- Rear upright of a cage-towing robot's welded chassis. It carries the gripper's lift, two castors and two laser scanners.
- Datum: its rear face, the centre plane, the floor. Millimetres.
- Side walls stand 536 apart. The deck meets the front face 160 to 165 up.
- The lift's plate bolts to the rear face with six M8, 108 either side, at 192, 290 and 420 up. Lift parts pass forward within 87 either side, from 168 to 430 up.
- Castors: 106 behind, 190 either side, tops at 100 up; four M8 on 61.5 × 51.5.
- Scanners: axes 238 behind, 244 either side, bases at 104 up; M4 at 25 ahead and behind.
- Four cable bundles in 50 mm grommets: 190 either side, 270 and 460 up.
- Welded on by 30 mm tabs: a 5 mm guard at each scanner, its upright 187 to 192 behind, tab 244 either side; a 4 mm rib to each guard, 200 to 204 either side, tab 108 behind; a 4 mm arm for leads, 156 to 160 to the left, tab 350 up.
- Proof load through the lift: 1,000 N down, 403 behind the face.
- Indoors; 60 a year.

One sheet can carry lift, castors and scanners, which saves welded joints: 4 mm S235, laser-cut, bent, welded in and coated.

One bend turns both castor wings to the rear. They start 140 mm from the middle, and round tongues extend them under the scanners. Slots in the upright, above the wings' inner edges, take gussets, since those edges would otherwise be free.

The proof load tilts the lift plate with 1,000 × 0.403 = 403 N m. Over the 228 mm between the outer screw rows that is 1.8 kN, pulling at the top. A lip there, reaching 38 mm behind the face, stiffens the edge.

The window is 188 mm wide and runs from 165 to 446 mm up, so the lift's parts pass with 3 mm or more to spare. Tabs 30 mm long at each side locate the sheet in the walls, and slots locate the smaller welded plates.

The model, in CadQuery:

```python
"""Bulkhead. Upright plate for the lift; its two wings carry the rear castors and the rear scanners.

x runs forward, with the rear face at x = -172; y runs to the left from the centre plane, z up from the floor.
"""

import cadquery as cq

SIDES = (1, -1)  # left, right
THIN = 4
WALL_Y = 268
WALL_T = 3
WALL_OUT = WALL_Y + WALL_T
DECK_Z = 160
DECK_T = 5
DECK_TOP = DECK_Z + DECK_T
BULK_X, BULK_TOP, BULK_LIP, BULK_TABS = -172, 508, 40, (250, 440)  # rear face; the lip at the top bears the lift's tilt
BULK_WINDOW = (188, DECK_TOP, 446)  # width, bottom, top; the lift plate closes it
WING_Y, WING_X = 140, -326
GUSSET_Y = 146
GUSSET_TAB_Z = 145
TAB_L, TAB_PLAY = 30, 0.4  # tabs locate the plates for welding
GROMMET_HOLE = 50
WAY_Y, WAY_Z = 190, (270, 460)  # cable ways through the bulkhead
LEAD_ARM_Y = 156
LEAD_ARM_Z = 350
REAR_CASTOR = (-278, 190)
CASTOR_H = 100
CASTOR_HOLES = (61.5, 51.5)
LIFT_SCREWS = [(s * 108, z) for s in SIDES for z in (192, 290, 420)]
REAR_SCANNER_AT = (-410, 244)
REAR_SCANNER_HOLES = 50
SHIELD_R = 46
SHIELD_T = 5
SHIELD_X = REAR_SCANNER_AT[0] + SHIELD_R + SHIELD_T
SHIELD_RIB_Y = 200
SHIELD_TAB_X = -280
M_CLEAR = {4: 4.5, 8: 9}  # clearance hole diameters


def grid(dx, dy, about=(0, 0)):
    return [(about[0] + i * dx / 2, about[1] + j * dy / 2) for i in SIDES for j in SIDES]


WING_Z = CASTOR_H
REAR_CASTOR_HOLES = [p for s in SIDES for p in grid(*CASTOR_HOLES, (REAR_CASTOR[0], s * REAR_CASTOR[1]))]
REAR_SCANNER_SCREWS = [(REAR_SCANNER_AT[0] + k * REAR_SCANNER_HOLES / 2, s * REAR_SCANNER_AT[1]) for s in SIDES for k in SIDES]
BULK_WAYS = [(s * WAY_Y, z) for s in SIDES for z in WAY_Z]

nose, middle = REAR_SCANNER_AT
front = BULK_X + THIN
lip_x = BULK_X + THIN / 2 - BULK_LIP
upright = cq.Workplane("YZ", origin=(BULK_X, 0, 0))
wing = cq.Workplane("XY", origin=(0, 0, WING_Z))

# bent sheet: lip, upright and wings
bulkhead = (
    cq.Workplane("XZ")
    .polyline([
        (lip_x, BULK_TOP), (front, BULK_TOP), (front, WING_Z), (WING_X, WING_Z),
        (WING_X, WING_Z + THIN), (BULK_X, WING_Z + THIN), (BULK_X, BULK_TOP - THIN), (lip_x, BULK_TOP - THIN),
    ])
    .close()
    .extrude(WALL_Y, both=True)
)
bulkhead = bulkhead.edges("|Y").filter(lambda e: abs(e.Center().x - BULK_X) < 0.1).fillet(THIN)
bulkhead = bulkhead.edges("|Y and >X").fillet(2 * THIN)

# gap between the wings
bulkhead = bulkhead.cut(
    cq.Workplane("XY")
    .box(-WING_X, 2 * WING_Y, WING_Z + 24, centered=(False, True, False))
    .translate((WING_X, 0, 0))
)

# scanner seats at the ends of the wings
inner = middle - SHIELD_R
bulkhead = (
    bulkhead.copyWorkplane(wing)
    .pushPoints([((SHIELD_X + WING_X) / 2, s * (inner + WALL_Y) / 2) for s in SIDES])
    .rect(WING_X - SHIELD_X, WALL_Y - inner)
    .extrude(THIN)
    .pushPoints([((nose + SHIELD_X) / 2, s * middle) for s in SIDES])
    .rect(SHIELD_X - nose, 2 * SHIELD_R)
    .extrude(THIN)
    .pushPoints([(nose, s * middle) for s in SIDES])
    .circle(SHIELD_R)
    .extrude(THIN)
)

# tabs into the side walls
bulkhead = (
    bulkhead.copyWorkplane(upright)
    .pushPoints([(0, z) for z in BULK_TABS])
    .rect(2 * WALL_OUT, TAB_L)
    .extrude(THIN)
)

# window, slots and holes in the upright
width, bottom, top = BULK_WINDOW
window = (
    cq.Workplane("YZ", origin=(BULK_X, 0, (bottom + top) / 2))
    .rect(width, top - bottom)
    .extrude(THIN)
    .edges("|X")
    .fillet(5)
)
bulkhead = (
    bulkhead.cut(window)
    .copyWorkplane(upright)
    .pushPoints([(LEAD_ARM_Y + THIN / 2, LEAD_ARM_Z)] + [(s * (GUSSET_Y + THIN / 2), GUSSET_TAB_Z) for s in SIDES])
    .rect(THIN + TAB_PLAY, TAB_L + TAB_PLAY)
    .cutBlind(THIN)
    .pushPoints(BULK_WAYS)
    .circle(GROMMET_HOLE / 2)
    .cutBlind(THIN)
    .pushPoints(LIFT_SCREWS)
    .circle(M_CLEAR[8] / 2)
    .cutBlind(THIN)
)

# holes and slots in the wings
bulkhead = (
    bulkhead.copyWorkplane(wing)
    .pushPoints(REAR_CASTOR_HOLES)
    .circle(M_CLEAR[8] / 2)
    .cutBlind(THIN)
    .pushPoints(REAR_SCANNER_SCREWS)
    .circle(M_CLEAR[4] / 2)
    .cutBlind(THIN)
    .pushPoints([(SHIELD_X - SHIELD_T / 2, s * middle) for s in SIDES])
    .rect(SHIELD_T + TAB_PLAY, TAB_L + TAB_PLAY)
    .cutBlind(THIN)
    .pushPoints([(SHIELD_TAB_X, s * (SHIELD_RIB_Y + THIN / 2)) for s in SIDES])
    .rect(TAB_L + TAB_PLAY, THIN + TAB_PLAY)
    .cutBlind(THIN)
)

result = bulkhead
```
